In a 600 V motor, each stator slot needs insulation between the copper wires and the steel core. The winding may reach 125 °C and is impregnated with resin afterwards.

- Slot, measured from the shaft axis: from radius 58 to 85 mm, 5.1 mm wide at the inner end and 9.9 mm at the outer, with 3.5 mm corner radii at the outer end.
- The core is 76 mm long. The coils run straight for 4 mm beyond each end before they bend.
- The wires enter from the inner end, which a separate cap closes later.
- Every tenth of a millimetre is taken from the copper.
- 36 slots a motor, 180,000 pieces a year.

The liner has to be thin, tough against wire and sharp sheet edges, and fit for the heat. PET film faced on both sides with aramid paper does this at 0.25 mm: the film insulates, and the paper resists heat and takes up resin. Blanks are die-cut and folded hot, so that they keep their shape.

It is a U that follows the slot with 0.05 mm of play, from radius 58.05 to 84.95, and is open towards the axis for the wires. Its outer corners have a radius of 3.45 mm and lie in those of the slot.

It is 82 mm long, so 3 mm stand out at each end of the core. That keeps the wires off the core's edge and stays within the 4 mm where the coils are still straight.

CAD program (CadQuery, mm):

```python
"""Slot liner."""

from math import cos, radians, tan
import cadquery as cq

sheet, sheets = 0.5, 152  # laminations; a stack is made up to its length under the press, within half a sheet
stack_length = sheet * sheets
slots = 36
tooth_w = 5
slot_neck = 58
slot_bottom = 85
slot_r = 3.5
slot_pitch = 360 / slots
liner_t = 0.25
liner_play = 0.05
liner_cuff = 3


def slope(angle):
    return tan(radians(angle))


def mirrored(corners):
    """A half outline above the X axis, closed by its image below."""
    return [(x, -y) for x, y in corners] + corners[::-1]


def slot_side(x, inset=0):
    """Half the width of a slot between parallel teeth."""
    return x * slope(slot_pitch / 2) - (tooth_w / 2 + inset) / cos(radians(slot_pitch / 2))


liner_from, liner_back, liner_r = slot_neck + liner_play, slot_bottom - liner_play, slot_r - liner_play
liner_length = stack_length + 2 * liner_cuff

inside = liner_back - liner_t
flank = [
    (liner_back, slot_side(liner_back, liner_play)),
    (liner_from, slot_side(liner_from, liner_play)),
    (liner_from, slot_side(liner_from, liner_play + liner_t)),
    (inside, slot_side(inside, liner_play + liner_t)),
]

result = (
    cq.Workplane("XY")
    .polyline(mirrored(flank))
    .close()
    .extrude(liner_length)
    .edges("|Z and >>X[-2]")
    .fillet(liner_r - liner_t)
    .edges("|Z and >X")
    .fillet(liner_r)
)
```
